A small settling tank in a cleaning robot has a long mouth in its top, where a filter comes out and a brush goes in. A flat lid covers the mouth. This part, fixed under the lid, has to hold it on and keep dirty water from slopping out.

- The mouth is 150 × 32 mm with 12 mm corners, in a wall 4 mm thick.
- The lid has a 5 mm vent in its middle.
- Pumps fill and empty the tank at up to 0.5 l/min, and the tank mustn't be sucked in or blown up.
- A pipe and a filter end 15 mm below the lid's underside.
- It is opened by hand, wet, without tools or catches.
- 300 a year.

Without catches, the seal itself must hold the lid, so I make it a plug rather than a gasket. Closed-cell foam squeezes into the mouth, grips its edge and doesn't soak up dirty water.

The plug is 152.2 × 34.2 mm, 1.1 mm larger than the mouth on every side, with its corners enlarged to match. That squeezes the foam by 6.4% across the mouth but only 1.4% along it, so the long sides do most of the gripping, and a hand can still pull it free. It is 6 mm thick: 4 mm fill the wall, and the last 2 mm spread out below it and help to keep the lid down. The pipe and filter are still 9 mm away.

A 5 mm hole in the middle carries the lid's vent on into the tank, so the pumps can move water without changing the pressure.

The outline is cut from 6 mm sheet by laser. A moulded plug would need a tool and do no more.

The model, in build123d:

```python
"""Recovery lid seal, drawn at its place in the robot.

z points up from the floor, and y = 0 is over the drive axle. The lid's underside lies at z = 415, and the mouth's middle at x = 0, y = 316.
"""

from build123d import *

UP = (0, 0, 1)
CUT = Mode.SUBTRACT
HEAVY = 3
SHELF_Z = 245
SHELF_TOP = SHELF_Z + HEAVY
TANK_PAD = 5
RECOVERY = dict(half=95, y=(286, 346), foot=SHELF_TOP + TANK_PAD, top=415, corners=(28, 12), edge=10, play=2)
RECOVERY_MOUTH = (150, 32)
RECOVERY_PLUG_T = 6


def facing(point, way):
    """A place at the point, with its z axis along way."""
    return Plane(point, z_dir=way).location


def outline(points):
    """A face through corners (x, y), or (x, y, radius) where a corner is round."""
    with BuildSketch() as sketch:
        Polygon(*[p[:2] for p in points], align=None)
        for x, y, radius in [p for p in points if len(p) > 2 and p[2] > 0]:
            fillet(sketch.vertices().sort_by_distance((x, y, 0))[0], radius)
    face = sketch.face()
    return face if face.normal_at().Z > 0 else -face


def oblong(x0, x1, y0, y1, radius=0):
    return outline([(x0, y0, radius), (x1, y0, radius), (x1, y1, radius), (x0, y1, radius)])


def upward(face, z0, z1, mode=Mode.ADD):
    extrude(Plane.XY.offset(z0) * face, z1 - z0, UP, mode=mode)


def pegs(points, way, d, length, mode=Mode.ADD):
    with Locations(*[facing(p, way) for p in points]):
        Cylinder(d / 2, length, align=(Align.CENTER, Align.CENTER, Align.MIN), mode=mode)


def holes(points, way, d, depth):
    pegs(points, way, d, depth, CUT)


def recovery_slot(length, width):
    y = sum(RECOVERY["y"]) / 2
    return oblong(-length / 2, length / 2, y - width / 2, y + width / 2, width / 2 - 4)


face = recovery_slot(*(size + 2.2 for size in RECOVERY_MOUTH))
z0 = RECOVERY["top"] - RECOVERY_PLUG_T
z1 = RECOVERY["top"]

with BuildPart() as part:
    upward(face, z0, z1)
    holes([(0, sum(RECOVERY["y"]) / 2, z0)], UP, 5, z1 - z0)

result = part.part
```
